- Closes a notched corner of a vehicle at 45° and carries a safety scanner on its outer face.
- Datum: x runs along the outer face from the corner of the end panel; z is height above the ground.
- The 3 mm end panel meets it at x = 0, from z = 104 to 162. Below that, the end skirt is set back and meets it at x = 49.5, from z = 40 to 104. The side plate's corner is at x = 113.
- A floor plate is welded to its back at z = 104, a guard shelf to its face at z = 40.
- From z = 162 up, the body's corner overhangs the outer face, by 61 to 71 mm at the bracket's screws. The 3 mm plate that closes this corner from below lies on the wall's top edge.
- The scanner's bracket lies on the outer face, from x = 37 to 123 and z = 86 to 158, and is held by two M5 screws at x = 62 and 98, z = 149. Scanner weight 0.85 kg; its aim must not shift.
- Two cables, 5 and 6 mm, pass at x = 80, z = 126, through a grommet for a 20 mm hole.
- 80 a year.

The end panel and the skirt meet this wall at different places, and that gives it its outline. Above z = 104 it runs from x = 2 to 108. Below, it starts at 49.5, where the set-back skirt arrives. One flat L-shaped blank, 122 mm high, so closes the corner without a joint.

I laser cut it from 5 mm S235, which welds to the sheets around it. The scanner is light; the thickness serves the M5 threads, which get one full diameter, and keeps the face stiff under the scanner. The threads are tapped after welding, so they stay clean and the bracket can be changed from outside. The body's corner overhangs them only 13 mm higher up, so the tap is driven through a long extension.

The 20 mm cable hole sits behind the scanner's plug, so its grommet is covered by the scanner. The wall ends 5 mm short of the side plate's corner, which leaves a groove for the weld. The bracket lies over this weld and over the top of the skirt's, so both are ground flush; a proud bead would tilt the scanner.

The part in build123d (millimetres):

```python
"""Scanner wall, drawn flat: y is the height above the ground, and the outer face is on z = 5."""

from functools import cache
from math import sqrt
from build123d import *

SKIN = 3
SHEET = 5


def grid(dx, dy, x=0, y=0):
    """The corners of a rectangle about (x, y); two points if dx or dy is 0."""
    return list(dict.fromkeys((x + i * dx / 2, y + j * dy / 2) for j in (-1, 1) for i in (-1, 1)))


END_Y = 1600
SKIRT_Z, APRON_Z, SILL_Z = 40, 104, 162  # lower edges of skirt and end panel, and the wall's top edge
SKIRT_X = 700
SKIRT_Y = 1565
NOTCH_X = 620
SCANNER_ALONG = 80
BRACKET_HOLES = grid(36, 0, 0, 149)
SCANNER_PLUG_Z = 126
SMALL_HOLE = 20
CUT = Mode.SUBTRACT


def holes(d, points):
    """Round holes in the sketch."""
    with Locations(*points):
        Circle(d / 2, mode=CUT)


def patch(x0, x1, y0, y1, r=0, mode=Mode.ADD):
    """A rectangle in the sketch, between its edges."""
    with Locations(((x0 + x1) / 2, (y0 + y1) / 2)):
        RectangleRounded(abs(x1 - x0), abs(y1 - y0), r, mode=mode) if r else Rectangle(abs(x1 - x0), abs(y1 - y0), mode=mode)


def shifted(points, x=0, y=0):
    return [(a + x, b + y) for a, b in points]


@cache
def make_scanner_wall():
    end = (SKIRT_X - NOTCH_X) * sqrt(2) - SHEET
    with BuildPart() as wall:
        with BuildSketch():
            patch(SKIN / sqrt(2), end, APRON_Z, SILL_Z)
            patch((END_Y - SKIRT_Y) * sqrt(2), end, SKIRT_Z, APRON_Z)
            holes(SMALL_HOLE, [(SCANNER_ALONG, SCANNER_PLUG_Z)])
            holes(5, shifted(BRACKET_HOLES, SCANNER_ALONG))
        extrude(amount=SHEET)
    return wall.part


result = make_scanner_wall()
```
